One door closes the far side of a robot's control cabinet, holds a fan and keeps dust out. From the opening's lower hinge corner: the opening is 474 wide and 837 high, its upper lock-side corner cut off from 221 along the top to 625 up the side. A foam gasket, 12 wide, is centred 4 mm inside the edge; its free face lies 13 mm behind the wall's outer face, and it wants 2 mm of squeeze. Two 150 mm filter vents sit 144.5 across, at 128.5 and 628.5 up, each with a loose mat 114 across and M4 screws on a 105 square. Hinges take M5 screws 30.5 across, 16 above and below 152.5 and 674.5. The lock's 22 mm barrel is at 409.5 across and 341.5 up, with an 8 mm peg 68 below. Yearly need: 150.

A flat sheet this size would flex between its hinges and one lock. I use 2 mm DC01 and fold all five edges inward, 15 mm deep. The folds stiffen the door, and their rims press 2 mm into the gasket, along its middle. Folds cut short to clear each other's bends would leave gaps 2.3 to 3.5 mm wide at the five corners, through which dust would pass the gasket. So the folds run on until their inner edges meet, and the corners, with their bend reliefs, are welded shut and ground flush before painting. The program draws them closed.

The outline is 3 mm smaller than the opening on every side, which leaves room for paint and for setting the hinges.

A plain round hole behind each vent would let the loose mat sag inward. Instead each place has slots within a 114 mm circle; the 3 mm bars between them back the mat. The upper vent has seven, 12 high at 15 mm pitch. The same laser cut makes the holes for vents, hinges, lock and peg, so the door needs no drilling.

The fan sits behind the lower vent, its blades some 4 mm from the sheet. With that mat out for changing, a finger would pass 12 mm slots and reach them. So the lower vent has fifteen slots, 4 high at 7 mm pitch; behind such a slot, ISO 13857 asks for only 2 mm to the blades. They leave 5600 mm² open for the fan, a quarter less than the upper vent's 7500.

CAD program (FreeCAD, mm):

```python
"""Far door, upright with z up, built as its near twin and then mirrored.
The opening's lower hinge corner lies at x = 362.5, z = 146.5, and the wall's outer face at y = 235."""

import math
import FreeCAD as App
import Part
from FreeCAD import Vector

CLEAR = {3: 3.4, 4: 4.5, 5: 5.5, 6: 6.6, 8: 9, 10: 11, 12: 13.5, 16: 17.5}
SKIN = 2
HALF_W = 235
RETURN = 15
SLOPE = 40
DOOR_X, DOOR_Z, DOOR_KNEE_X, DOOR_GAP = (364, 835), (148, 982), 583, 3
HINGE_Z = (299, 821)
HINGE_SCREWS = (29, 16)
VENT_X = 507
VENT_Z = (275, 775)
FAN_PITCH = 105
FAN_BORE = 114
GRILLES = ((15, 4, 7), (7, 12, 15))  # slots at the lower and the upper vent: count, height, pitch. Their bars back each mat, and the lower ones keep fingers off the fan
LOCK_AT = (772, 488)
LOCK_PEG = 68
PANEL_HOLE = 22.5


def corners(a, b, about=(0, 0)):
    return [(about[0] + i * a, about[1] + j * b) for i in (-1, 1) for j in (-1, 1)]


def slot(long, wide, x, z, start, end):
    """A slot lying along x, cut through along y."""
    a, r = (long - wide) / 2, wide / 2
    low_left, low_right = Vector(x - a, start, z - r), Vector(x + a, start, z - r)
    top_left, top_right = Vector(x - a, start, z + r), Vector(x + a, start, z + r)
    wire = Part.Wire([
        Part.LineSegment(low_left, low_right).toShape(),
        Part.Arc(low_right, Vector(x + a + r, start, z), top_right).toShape(),
        Part.LineSegment(top_right, top_left).toShape(),
        Part.Arc(top_left, Vector(x - a - r, start, z), low_left).toShape(),
    ])
    return Part.Face(wire).extrude(Vector(0, end - start, 0))


def rods(d, start, end, points):
    return [Part.makeCylinder(d / 2, end - start, Vector(x, start, z), Vector(0, 1, 0)) for x, z in points]


def grown(points, by):
    """A counter-clockwise polygon with its sides moved outward."""
    points = [Vector(x, z, 0) for x, z in points]
    normals = [(b - a).normalize().cross(Vector(0, 0, 1)) for a, b in zip(points, points[1:] + points[:1])]
    moved = [p + (a + b) * (by / (1 + a.dot(b))) for p, a, b in zip(points, normals[-1:] + normals, normals)]
    return [(p.x, p.y) for p in moved]


FALL = math.tan(math.radians(SLOPE))
DOOR_POINTS = [(DOOR_X[0], DOOR_Z[0]), (DOOR_X[1], DOOR_Z[0]), (DOOR_X[1], DOOR_Z[1] - (DOOR_X[1] - DOOR_KNEE_X) * FALL), (DOOR_KNEE_X, DOOR_Z[1]), (DOOR_X[0], DOOR_Z[1])]


def hinge_points(leaf):
    """leaf: -1 on the wall, 1 on the door."""
    return [(DOOR_X[0] + leaf * HINGE_SCREWS[0], z + end * HINGE_SCREWS[1]) for z in HINGE_Z for end in (-1, 1)]


def fan_points(z):
    return corners(FAN_PITCH / 2, FAN_PITCH / 2, (VENT_X, z))


def tray(beyond, y, side, high):
    """A sheet of the door's outline, grown by beyond, with its five edges folded toward that side.
    Its corners are drawn as welded shut and ground flush; the bends have an inside radius of SKIN."""
    bodies = []
    for inset in (0, SKIN):
        level = y + side * inset
        points = [Vector(x, level, z) for x, z in grown(DOOR_POINTS, beyond - inset)]
        face = Part.Face(Part.makePolygon(points + points[:1]))
        body = face.extrude(Vector(0, side * (high - inset), 0))
        bends = [e for e in body.Edges if abs(e.CenterOfMass.y - level) < 1e-4]
        bodies.append(body.makeFillet(2 * SKIN - inset, bends))
    return bodies[0].cut(bodies[1])


def make_near_door():
    y = (-HALF_W - 1, SKIN - HALF_W + 1)
    door = tray(-DOOR_GAP / 2, -HALF_W, 1, RETURN)
    holes = []
    for z, (count, high, pitch) in zip(VENT_Z, GRILLES):
        for k in range(count):
            rise = (k - count // 2) * pitch
            long = round(2 * math.sqrt(((FAN_BORE - high) / 2) ** 2 - rise ** 2)) + high
            holes.append(slot(long, high, VENT_X, z + rise, *y))
    holes += rods(CLEAR[4], *y, [point for z in VENT_Z for point in fan_points(z)])
    holes += rods(CLEAR[5], *y, hinge_points(1))
    holes += rods(PANEL_HOLE, *y, [LOCK_AT])
    holes += rods(8.3, *y, [(LOCK_AT[0], LOCK_AT[1] - LOCK_PEG)])
    return door.cut(holes)


result = make_near_door().mirror(Vector(0, 0, 0), Vector(0, 1, 0))
Part.show(result)
```
